In a translucent model hand, this part joins two finger bones, lets one curl upward by 90° over the other and springs it open again against its weight, under 0.15 N·mm. It sits in two facing slots 4.6 mm wide and 1.2 mm high (1.0 mm at the mouths), which start 1.4 mm either side of the joint's axis, run 4.7 mm into the rear bone and 3.2 mm into the front one, and rise inward by 4°; on each slot's floor two pips, 2 mm in from the mouth and 1.75 mm either side of the middle, stand 0.2 mm high and keep the part tilted with the slot; a 1.4 mm hole opens into each slot from the bone's back, 3.65 mm behind and 2.9 mm ahead of the axis. At full curl it may resist with 8 N·mm at most, and it sees up to 13 N along the finger; make 80 a year for indoor use.

One flat strip can be both bearing and spring. I cut it from 0.8 mm cast polyurethane sheet, 95 Shore A, which is cross-linked, springs back and takes glue. The outline is flat, so cutting needs no mould.

Thickness settles the joint. With 2.8 mm free and 4.4 mm of width, the rate is 60 × 4.4 × 0.8³ / 12 / 2.8 = 4.0 N·mm/rad. The tilted slots make the full bend up to 98°, so the strip resists with 6.9 N·mm and its skin stretches by 24%. When the finger is open, about 5° of bend is left, which still gives 0.35 N·mm to hold it there.

The width is 5.5 times the thickness, so the strip curls long before it bends sideways. Its tongues are 4.5 and 3.0 mm long, which leaves 0.2 mm for glue behind each. A 1.4 mm eye in each tongue lines up with the hole in the bone, and the glue sets through both as a pin. Corners of 1 mm radius lead it into the slots.

The part in FreeCAD (millimetres):

```python
"""Medium neck."""

import FreeCAD as App
import Part
from FreeCAD import Vector


class Neck:
    def __init__(self, width, free, curl, waist, tongues, eye, corner):
        self.width = width
        self.free = free  # the length that bends
        self.curl = curl  # the joint's range
        self.waist = waist  # width over which the two bones butt
        self.tongues = tongues  # their lengths in the bone behind and in the bone ahead
        self.eye = eye  # the hole in the middle of each tongue
        self.corner = corner  # radius of a tongue's corners, its lead-in


NECKS = {
    "Wide neck": Neck(4.8, 2.9, 70, 5.6, (5.0, 5.0), 2.0, 1.6),
    "Medium neck": Neck(4.4, 2.8, 90, 4.6, (4.5, 3.0), 1.4, 1.0),
    "Narrow neck": Neck(3.0, 2.0, 60, 3.0, (2.8, 4.0), 1.2, 0.5),
}
NECK_T = 0.8
name = "Medium neck"

neck = NECKS[name]
behind, ahead = neck.tongues
part = Part.makeBox(behind + neck.free + ahead, neck.width, NECK_T,
                    Vector(-neck.free / 2 - behind, -neck.width / 2, 0))
corners = [e for e in part.Edges if abs(e.CenterOfMass.z - NECK_T / 2) < 1e-6]
part = part.makeFillet(neck.corner, corners)
for x in (-(neck.free + behind) / 2, (neck.free + ahead) / 2):
    part = part.cut(Part.makeCylinder(neck.eye / 2, NECK_T + 2, Vector(x, 0, -1)))

result = part
Part.show(result)
```
